Background: a diaphragm pump lifts its diaphragm with a rod. This plate sits underneath, in petrol that may hold some water, and takes the rod's pull. Datum: the plate's clamping face, on the rod's axis.

- A 3.7 mm rod tail passes through and is riveted under the plate, with a head 5.8 mm across.
- The diaphragm on the face is squeezed from 1.25 to 1 mm. A 53 mm plate lies above it.
- A spring presses on that upper plate over a ring from 28 to 33 mm diameter, with up to 133 N.
- The diaphragm's free part bends round this plate's edge at every stroke, up to 3,000 a minute.
- At rest, a valve's head stands 5.0 mm below the face, 18 mm off the axis. Don't touch it.
- The housing's wall slopes up on both sides of the plate. At rest, 21 mm off the axis, it comes to 4.2 mm below the face. Don't touch it either.
- 30,000 a year; -40 to 120 °C.

The spring's load should go straight down into this plate, so its flat has to reach past the spring's 33 mm. I make the flat 36 mm across and the whole plate 42 mm.

The difference is a 3 mm radius, on which the rubber can bend without meeting an edge. The rim then turns down to 3.1 mm below the clamping face. It stiffens the plate against being dished by the rivet's pull, and it still leaves 1.9 mm above the valve's head and 1.1 mm above the housing's sloping wall.

The hole is 3.8 mm, just free on the rod's tail, so the rivet head bears on nearly all of its ring.

It is one shallow draw with a pierced hole, in 1.52 mm DC01 sheet. Tumbling takes off the burrs that could cut the rubber, and zinc plating protects it from water in the petrol.

The model, in CadQuery:

```python
"""Lower plate, drawn upside down: the clamping face is at z = 0 and the rim points up."""

import cadquery as cq

PLATE_T = 1.52
TAIL_HOLE = 3.8
LOWER_PLATE = [(0, 0), (21, 0, 3), (21, 3.1)]

thickness = PLATE_T
hole = TAIL_HOLE
radius, _, bend = LOWER_PLATE[1]
height = LOWER_PLATE[2][1]

result = (
    cq.Workplane("XZ")
    .moveTo(hole / 2, 0)
    .lineTo(radius - bend, 0)
    .tangentArcPoint((radius, bend), relative=False)
    .lineTo(radius, height)
    .lineTo(radius - thickness, height)
    .lineTo(radius - thickness, bend)
    .tangentArcPoint((radius - bend, thickness), relative=False)
    .lineTo(hole / 2, thickness)
    .close()
    .revolve(360, (0, 0), (0, 1))
)
```
